- Task: hold a turning sleeve in its bore and stop its rotation at one end.
- Datum: the flat face that the sleeve's flange rests on, z = 0. An M5 hole, 8.5 mm deep, is tapped there, 41 mm from the sleeve's axis.
- The flange has a radius of 35 mm. Beside the hole it is cut down to a 4 mm lip by an arc-shaped notch, 20.5 mm wide, centred on the 41 mm radius. The notch's closed end must land on this part.
- A graduated collar passes overhead at z = 12, so nothing may reach that height, screw included.
- The sleeve must turn freely under it, by hand, at about 2 N m. A separate lock holds the sleeve during cutting.
- Oily, with some coolant.
- 300 a year.

A round part needs no alignment: whichever way it is turned, it offers the same edge to the notch. So this is a shouldered button held by one M5 countersunk screw, turned complete from free-cutting bar. Loads are only those of a hand.

The 11 mm stem stands on the face and clears the flange's edge by 41 − 35 − 5.5 = 0.5 mm. It is 4.1 mm tall, which leaves 0.1 mm over the 4 mm lip; the screw can be fully tightened and the sleeve still turns.

The 20 mm head reaches 4 mm over the lip and runs in the 20.5 mm notch. Its side is what the end of the notch meets.

Total height is 9 mm with the screw sunk into the top, so the collar has 3 mm of clearance. The part is tumbled and blackened.

The model, in FreeCAD:

```python
"""Sleeve keeper."""

import FreeCAD as App
import Part
from FreeCAD import Vector

END_PLAY = 0.1
KEEPER_D = 20
KEEPER_LIP = 4
KEEPER_T = 9
M5_CONE = 2.9


def turn(points):
    """A turned piece about Z, from its half section through (diameter, z)."""
    section = [Vector(d / 2, 0, z) for d, z in points]
    face = Part.Face(Part.makePolygon(section + section[:1]))
    return face.revolve(Vector(0, 0, 0), Vector(0, 0, 1), 360)


keeper = turn([
    (5.5, 0),
    (11, 0),
    (11, KEEPER_LIP + END_PLAY),
    (KEEPER_D, KEEPER_LIP + END_PLAY),
    (KEEPER_D, KEEPER_T - 0.5),
    (KEEPER_D - 2 * 0.5, KEEPER_T),
    (5.5 + 2 * M5_CONE, KEEPER_T),
    (5.5, KEEPER_T - M5_CONE),
])

result = keeper
Part.show(result)
```
